For cords and short linkages, users of an outdoor servo want an output piece that offers a 1.3 mm wire a fixing every 60° round the shaft, at radii from about 7 to 13 mm. The shaft gives up to 2.63 N m, which may hang on a single fixing, and ends in a 25-tooth spline, module 0.22 and 5.9 mm across, 4.3 mm proud of the fixed case, with an M3 x 5 screw whose head is 5.6 mm wide. Yearly need: 200,000.

Six arms follow from the 60° spacing. Each reaches 15.8 mm and has three 1.4 mm holes, at 7.3, 10.2 and 13.1 mm. The gaps between the arms leave room to pass a wire or knot a cord.

With everything on one outer hole the pull is 2.63 / 0.0131 = 201 N. Where the arm leaves its neighbours it is 7.5 mm wide and 2.2 thick, and bends to about 65 MPa. That asks for glass-filled nylon, and for arms that taper from a 5 mm root radius to 2.3 mm at the tip. The corners between them are filleted by 0.5 mm.

Moulding forms the spline socket directly. It is 2.8 mm deep in an 8.8 mm hub and 0.015 mm tight on each tooth, so there is no play at the shaft. A 3.1 mm hole passes the screw, and its head sits in a recess 0.9 mm deep.

CAD program (FreeCAD, mm):

```python
"""Star horn."""

import math
import FreeCAD as App
import Part
from FreeCAD import Vector

EDGE_R = 0.4
SPLINE_MODULE, SPLINE_TEETH, SPLINE_SHIFT, SPLINE_BACKLASH, SPLINE_ANGLE = 0.22, 25, 0.2, 0.03, 30  # 25T servo spline
HORN_T, HUB_D, HUB_H, HORN_HOLE, HORN_DRAFT = 2.2, 8.8, 5.2, 1.4, 1
SOCKET_DEPTH, SOCKET_MAJOR, SOCKET_MINOR, SOCKET_GRIP = 2.8, 5.95, 5.3, 0.015  # a push fit on the 25T spline: each groove is narrower than its tooth
HEAD_SEAT_D, HEAD_SEAT_H = 6.2, 0.9
STAR_SCREW_HOLE = 3.1
ARM_COUNT, ARM_ROOT_R, ARM_TIP_X, ARM_TIP_R, ARM_HOLES = 6, 5, 13.5, 2.3, (7.3, 10.2, 13.1)
STAR_FILLET = 0.5


def polar(radius, angle, z=0):
    return Vector(radius * math.cos(angle), radius * math.sin(angle), z)


def half_tooth(radius, backlash):
    """Half the angle that a tooth takes at this radius."""
    pressure, pitch_r = math.radians(SPLINE_ANGLE), SPLINE_MODULE * SPLINE_TEETH / 2
    here = math.acos(min(1, pitch_r * math.cos(pressure) / radius))
    at_pitch = (math.pi / 2 + 2 * SPLINE_SHIFT * math.tan(pressure)) / SPLINE_TEETH - backlash / (2 * pitch_r)
    return at_pitch + (math.tan(pressure) - pressure) - (math.tan(here) - here)


def arms_outline(inset=0, z=0):
    """Tapered arms, each a tip arc and its tangents, with fillets between them."""
    lean = math.acos((ARM_ROOT_R - ARM_TIP_R) / ARM_TIP_X)
    half = math.pi / ARM_COUNT
    tip_r, fillet_r = ARM_TIP_R - inset, STAR_FILLET + inset
    fillet_x = (ARM_ROOT_R + STAR_FILLET) / math.cos(lean - half)
    points = []
    for k in range(ARM_COUNT):
        a = 2 * half * k
        tip = polar(ARM_TIP_X, a, z)
        valley = polar(fillet_x, a + half, z)
        points += [tip + polar(tip_r, a + turn) for turn in (-lean, 0, lean)]
        points += [valley - polar(fillet_r, a + turn) for turn in (lean, half, 2 * half - lean)]
    edges = []
    for i in range(0, len(points), 3):
        edges.append(Part.Arc(*points[i:i + 3]).toShape())
        edges.append(Part.LineSegment(points[i + 2], points[(i + 3) % len(points)]).toShape())
    return Part.Wire(edges)


def arm_holes():
    return [polar(r, 2 * math.pi * k / ARM_COUNT) for k in range(ARM_COUNT) for r in ARM_HOLES]


def spline_socket():
    """The spline's own flanks, with its teeth thinned by the grip."""
    z = HUB_H - SOCKET_DEPTH
    step = 2 * math.pi / SPLINE_TEETH
    inner, outer = SOCKET_MINOR / 2, SOCKET_MAJOR / 2
    flank = [(r, half_tooth(r, SPLINE_BACKLASH + SOCKET_GRIP)) for r in (inner, (inner + outer) / 2, outer)]
    points = []
    for k in range(SPLINE_TEETH):
        a = step * k
        points += [polar(r, a - h, z) for r, h in flank]
        points.append(polar(outer, a, z))
        points += [polar(r, a + h, z) for r, h in reversed(flank)]
        points.append(polar(inner, a + step / 2, z))
    edges = [Part.Arc(points[i], points[i + 1], points[(i + 2) % len(points)]).toShape() for i in range(0, len(points), 2)]
    return Part.Face(Part.Wire(edges)).extrude(Vector(0, 0, SOCKET_DEPTH))


draft = math.tan(math.radians(HORN_DRAFT))

plate = Part.makeLoft([arms_outline(), arms_outline(HORN_T * draft, HORN_T)], True, True)

hub_h = HUB_H - HORN_T
hub = Part.makeCone(HUB_D / 2, HUB_D / 2 - hub_h * draft, hub_h, Vector(0, 0, HORN_T))
hub = hub.makeFillet(EDGE_R, [e for e in hub.Edges if e.CenterOfMass.z > HUB_H - 0.01])

part = plate.fuse(hub).removeSplitter()
part = part.cut(spline_socket())

head_seat = Part.makeCone((HEAD_SEAT_D + 0.1) / 2, HEAD_SEAT_D / 2, HEAD_SEAT_H)
screw_hole = Part.makeCylinder(STAR_SCREW_HOLE / 2, HUB_H)
lead_in = Part.makeCone((SOCKET_MINOR - 0.2) / 2, (SOCKET_MAJOR + 0.25) / 2, 0.5, Vector(0, 0, HUB_H - 0.5))
for tool in (head_seat, screw_hole, lead_in):
    part = part.cut(tool)

part = part.cut([Part.makeCylinder(HORN_HOLE / 2, HORN_T, p) for p in arm_holes()])

result = part.removeSplitter()
Part.show(result)
```
